- Closes the front of a robot's elbow housing over the rear end of the joint's drive.
- Datum: the housing's rim; distances outward along the elbow axis, mm.
- Rim: 86 outside diameter, with three M2.5 threads on a 76 circle at 30°, 150° and 270°.
- Inside: the drive, 50 across, stands out 8. Leads loop out to 17 at 20 from the axis, and to 15 at 29 from it.
- It carries no working load, but knocks against furniture and touches people, so no sharp edges.
- It comes off for service of the drive.
- 400 a year; indoors, in view, in the arm's colour.

Only the leads and the rim set the shape. The cap is a shallow dome, 86 mm across at the rim to run on from the housing, and 21.5 mm high. Its 2 mm wall leaves 19.5 mm inside at the middle, 18 mm where the leads loop out to 17 and about 16 mm where they reach 15. A 9 mm radius rounds the outer edge.

At 400 a year and no load, a mould isn't worth its cost. The cap is sintered in PA12 and painted, and printing also gives the screw pads, which leave open room between them and the dome, without side cores.

The screws sit only 5 mm inside the outer edge. Each has a pad 3 mm thick at the rim and a 5 mm well straight out through the dome, so a long key reaches the head from the front. An M2.5 × 8 screw then has 5 mm in the housing.

The wells come out through the rounded edge, where plain mouths would have outer lips that thin to a wedge of about 32°, too sharp for a part that touches people. The three mouths are therefore rounded by 0.5 mm.

CAD program (build123d, mm):

```python
"""Elbow cap. The elbow axis is Y; the housing's rim lies at y = -50, and outward is -Y."""

import math
from dataclasses import dataclass, replace
from build123d import *

CAP = "ISO4762"
SUNK = "ISO10642"
PITCH = {2.5: 0.45, 3: 0.5, 4: 0.7, 5: 0.8, 6: 1, 8: 1.25, 10: 1.5}
CLEARANCE = {2.2: 2.6, 2.5: 2.9, 2.9: 3.4, 3: 3.4, 4: 4.5, 5: 5.5, 6: 6.6, 8: 9, 10: 11}
CAP_HEAD = {2.2: 4.2, 2.5: 4.5, 2.9: 5.5, 3: 5.5, 4: 7, 5: 8.5, 6: 10, 8: 13, 10: 16}
CUT = Mode.SUBTRACT
Y = Vector(0, 1, 0)


def facing(way, *points):
    """Frames at the points, with z along the way."""
    return tuple(Plane(Vector(p), z_dir=way).location for p in points)


def circle(d, count, start=0):
    return [(d / 2 * math.cos(a), d / 2 * math.sin(a)) for a in (math.radians(start + 360 * k / count) for k in range(count))]


@dataclass(frozen=True)
class Screws:
    """One pattern of screws. Each seat lies under a head, with z out of the work; room is the depth of the counterbore."""
    kind: str
    d: float
    length: float
    seats: tuple
    room: float = 0

    def at(self, *places):
        return replace(self, seats=tuple(place * seat for place in places for seat in self.seats))

    def seen_from(self, place):
        return self.at(place.inverse())

    def threads(self, grip):
        """The tapped holes of a bought unit that lies grip under the heads."""
        return [{"male": False, "d": self.d, "pitch": PITCH[self.d], "from": (s * Pos(0, 0, -grip)).position, "to": (s * Pos(0, 0, -self.length - 2 * PITCH[self.d])).position} for s in self.seats]


DRUM_FRONT_R = 43
DRUM_FRONT = -50
DRUM_CAP_H = 21.5
DRUM_CAP_SCREWS = Screws(CAP, 2.5, 8, facing(-Y, *((x, DRUM_FRONT - 3, z) for x, z in circle(76, 3, 30))), 25)


def lever(a, b, da, db, low, high, plane=Plane.XY, mode=Mode.ADD):
    """Two circles and the tangents between them."""
    a, b = Vector(a), Vector(b)
    along, turn = (b - a).normalized(), math.degrees(math.acos((da - db) / 2 / (b - a).length))
    left, right = along.rotate(Axis.Z, turn), along.rotate(Axis.Z, -turn)
    with BuildSketch(plane.offset(low)) as sketch:
        with BuildLine():
            ThreePointArc(a + left * da / 2, a - along * da / 2, a + right * da / 2)
            Line(a + right * da / 2, b + right * db / 2)
            ThreePointArc(b + right * db / 2, b + along * db / 2, b + left * db / 2)
            Line(b + left * db / 2, a + left * da / 2)
        make_face()
    extrude(sketch.sketch, high - low, dir=plane.z_dir, mode=mode)


def holes(seats, d, depth, above=0):
    with Locations(*(seat * Pos(0, 0, (above - depth) / 2) for seat in seats)):
        Cylinder(d / 2, depth + above, mode=CUT)


def clearance_holes(*patterns):
    for p in patterns:
        holes(p.seats, CLEARANCE[p.d], p.length)
        if p.kind == SUNK:
            with Locations(*(seat * Pos(0, 0, 1) for seat in p.seats)):
                Cone(p.d / 2, 1.12 * p.d + 1, 0.62 * p.d + 1, align=(Align.CENTER, Align.CENTER, Align.MAX), mode=CUT)
        elif p.room:
            holes(p.seats, math.floor(CAP_HEAD[p.d] + 1), 0, p.room)


r = DRUM_FRONT_R
y = DRUM_FRONT
height = DRUM_CAP_H
screws = DRUM_CAP_SCREWS

with BuildPart() as cap:
    for wall, mode in ((0, Mode.ADD), (2, CUT)):
        with BuildSketch() as half:
            with BuildLine():
                Polyline((0, y - height + wall), (0, y), (r - wall, y), (r - wall - 2, y - height + wall + 6))
                TangentArc((0, y - height + wall), (r - wall - 2, y - height + wall + 6), tangent=(1, 0))
            make_face()
            fillet(half.vertices().sort_by_distance((r, y - height))[0], 9 - wall)
        revolve(axis=Axis.Y, mode=mode)
    for seat in screws.seats:
        spot = Vector(seat.position.Z, seat.position.X)
        lever(spot * 0.97, spot, 8, 7.5, y - 3, y, Plane.ZX)
    clearance_holes(screws)
    rounded_edge = cap.faces().filter_by(GeomType.TORUS).sort_by(SortBy.AREA)[-1]
    fillet([e for e in rounded_edge.edges() if e.geom_type != GeomType.CIRCLE], 0.5)  # the wells' mouths, whose outer lips would be sharp

result = cap.part
```
